The upright of a pipetting head carries the vertical guide and, on top, the lift motor's plate. Datum: centre line x; guide mounting face y = 0, rear positive; top of the carriage it stands on z = 0.

Neighbours:
- Carriage: M3 from below at x = ±18.5, y = 3.
- Guide rail: 7 mm wide, x = -12.5, z 0.5 to 87.5; M2 at z = 6.5, 36.5, 51.5 and 81.5.
- Motor plate: rests at z = 88; M2.5 from above at x = ±18.5, y = 3.
- Home sensor on the front: M2 at x = 14.75 and 20.25, z = 78.
- Ribbon cable, 5.7 mm wide: arrives from the rear along the carriage at x = -5, turns up at y = 3 and leaves to the rear between z = 50 and 57.

A fixed cover lies at y = 7, and the upright slides along it. The motor pulls or pushes with 24 N at most; the needles hang 28 mm in front. Needed: 100 a year.

The guide must stand straight, and there are only 7 mm between its face and the fixed cover. A flat 6061 plate, 45 x 88 mm and 6 mm thick, keeps 1 mm free behind.

Along the rail's left side the face is raised by 1 mm. The rail is pushed against this shoulder before its screws are tightened, so it comes out upright without a gauge.

The ribbon needs to rise inside the plate's own thickness. So I open the plate from its foot to z = 62, from x = -8 to 13. The rail stands on the solid strip to the left, and a second strip on the right joins it at the top. With 24 N on two such legs, strength is no concern.

The plate is milled from the front, with rail and sensor threads right through. The four end threads are tapped in a jig, on the middle of the 6 mm thickness.

The model, in build123d:

```python
"""Z plate, drawn where it stands in the machine: the datum's y = 0 is y = 106 here, and its z = 0 is z = 84; x is the same."""

from typing import NamedTuple
from build123d import *

FORTH = (0, -1, 0)
UP = (0, 0, 1)
DOWN = (0, 0, -1)
SIDES = (-1, 1)
SHOULDER_H = 1
SENSOR_T = 5
SOLE_Z = (77, 84)
HEAD_HALF = 22.5
Z_PLATE_Y = (106, 112)
Z_PLATE_TOP = 172
Z_MOTOR_Z = 177
Z_RAIL_X = -12.5
Z_RAIL_Z = (84.5, 171.5)
Z_SENSOR_X = 17.5
PORT_D = 6.35


class Guide(NamedTuple):
    """A miniature ball guide, to its catalogue sizes; depth is that of the threads in its block."""
    rail_w: float
    rail_h: float
    under_head: float
    pitch: float
    screw: float
    block_w: float
    block_l: float
    height: float
    across: float
    along: float
    depth: float


MGN7C = Guide(7, 4.8, 2.5, 15, 2, 17, 22.5, 8, 12, 8, 2.5)


class Screws(NamedTuple):
    """Like screws: the way they are driven, the thickness they pass before their thread, and where their heads seat."""
    spec: str
    way: tuple
    grip: float
    at: list

    @property
    def d(self):
        return float(self.spec.split("M")[1].split("x")[0])

    @property
    def length(self):
        return float(self.spec.split("x")[1])


def front(y):
    """Sketch plane at y: x, z. It extrudes to the front."""
    return Plane.XZ.offset(-y)


def seat(origin, normal, along):
    """A place whose z is normal and whose y is along."""
    return Plane(origin, x_dir=Vector(along).cross(Vector(normal)), z_dir=normal)


def aim(origin, way):
    """The place of a screw or tool that is driven that way."""
    return Plane(origin, z_dir=-Vector(way)).location


def pattern(place, across, along, z):
    """The corners of a rectangle at height z of a place."""
    return [tuple(place.from_local_coords((i * across / 2, j * along / 2, z))) for i in SIDES for j in (SIDES if along else (0,))]


def rail_holes(guide, length):
    count = int((length - 10) // guide.pitch) + 1
    return [(length - (count - 1) * guide.pitch) / 2 + k * guide.pitch for k in range(count)]


def screws_in(spec, place, grip, at):
    return Screws(spec, tuple(-place.z_dir), grip, at)


def rail_screws(spec, guide, places, ends, used):
    holes = rail_holes(guide, ends[1] - ends[0])
    return screws_in(spec, places[0], guide.under_head, [tuple(p.from_local_coords((0, holes[k], guide.under_head))) for p in places for k in used])


def sensor_screws(place):
    return screws_in("ISO4762 M2x8", place, SENSOR_T, pattern(place, 5.5, 0, SENSOR_T))


Z_RAIL = seat((Z_RAIL_X, Z_PLATE_Y[0], Z_RAIL_Z[0]), FORTH, UP)
Z_SENSOR = seat((Z_SENSOR_X, Z_PLATE_Y[0], 162), FORTH, DOWN)
Z_PLATE_SCREWS = Screws("ISO10642 M3x12", UP, SOLE_Z[1] - SOLE_Z[0], [(s * 18.5, sum(Z_PLATE_Y) / 2, SOLE_Z[0]) for s in SIDES])
Z_TOP_SCREWS = Screws("ISO4762 M2.5x10", DOWN, Z_MOTOR_Z - Z_PLATE_TOP, [(s * 18.5, sum(Z_PLATE_Y) / 2, Z_MOTOR_Z) for s in SIDES])
Z_RAIL_SCREWS = rail_screws("ISO4762 M2x6", MGN7C, [Z_RAIL], Z_RAIL_Z, (0, 2, 3, 5))
Z_SENSOR_SCREWS = sensor_screws(Z_SENSOR)
PITCH = {1.6: 0.35, 2: 0.4, 2.5: 0.45, 3: 0.5, 4: 0.7, PORT_D: 0.907}
DRILL_POINT = 0.3  # of the diameter


def outline(*corners, mode=Mode.ADD):
    """Adds a polygon to the sketch; a corner's third number is its radius."""
    face = Face(Wire.make_polygon([c[:2] for c in corners]))
    for x, y, radius in (c for c in corners if len(c) > 2):
        face = face.fillet_2d(radius, [face.vertices().sort_by_distance((x, y, 0))[0]])
    add(face if face.normal_at().Z > 0 else -face, mode=mode)


def size(limits):
    return limits[1] - limits[0]


def block(x, y, z, mode=Mode.ADD):
    """A box between three pairs of limits."""
    with Locations((sum(x) / 2, sum(y) / 2, sum(z) / 2)):
        Box(abs(size(x)), abs(size(y)), abs(size(z)), mode=mode)


def spun(*profile):
    """A body of revolution about z, from (radius, z) corners."""
    return Solid.revolve(Face(Wire.make_polygon([(r, 0, z) for r, z in profile])), 360, Axis.Z)


def sink(points, way, *profile, mode=Mode.SUBTRACT):
    """Cuts a round form at each point, from (diameter, depth) steps."""
    tool = spun((0, -profile[0][1]), *((d / 2, -depth) for d, depth in profile if d), (0, -profile[-1][1]))
    add([tool.moved(aim(p, way)) for p in points], mode=mode)


def holes(points, way, d, depth):
    sink(points, way, (d, 0), (d, depth))


def thread_starts(screws):
    return [tuple(Vector(p) + Vector(screws.way) * screws.grip) for p in screws.at]


def tap_depths(screws):
    """How deep a blind thread is tapped and drilled."""
    lead = 1.5 * PITCH[screws.d]
    tap = round(screws.length - screws.grip + lead + 0.05, 1)
    return tap, round(tap + lead + 0.1, 1)


def tapped_holes(screws, through=None):
    """Threads through that thickness, or blind ones with room for the tap's lead and the drill's point."""
    d = screws.d
    if through:
        return holes(thread_starts(screws), screws.way, d, through)
    pilot, (tap, drill) = d - PITCH[d], tap_depths(screws)
    sink(thread_starts(screws), screws.way, (d, 0), (d, tap), (pilot, tap), (pilot, drill), (0, drill + DRILL_POINT * pilot))


with BuildPart() as plate:
    block((-HEAD_HALF, HEAD_HALF), Z_PLATE_Y, (SOLE_Z[1], Z_PLATE_TOP))
    block((-HEAD_HALF, Z_RAIL_X - MGN7C.rail_w / 2), (Z_PLATE_Y[0] - SHOULDER_H, Z_PLATE_Y[0]), (SOLE_Z[1], Z_PLATE_TOP))  # the Z rail's shoulder
    with BuildSketch(front(Z_PLATE_Y[1])):
        outline((-8, SOLE_Z[1]), (13, SOLE_Z[1]), (13, 146, 7), (-8, 146, 7))
    extrude(amount=size(Z_PLATE_Y), mode=Mode.SUBTRACT)
    tapped_holes(Z_RAIL_SCREWS, size(Z_PLATE_Y))
    tapped_holes(Z_SENSOR_SCREWS, size(Z_PLATE_Y))
    tapped_holes(Z_PLATE_SCREWS)
    tapped_holes(Z_TOP_SCREWS)

result = plate.part
```
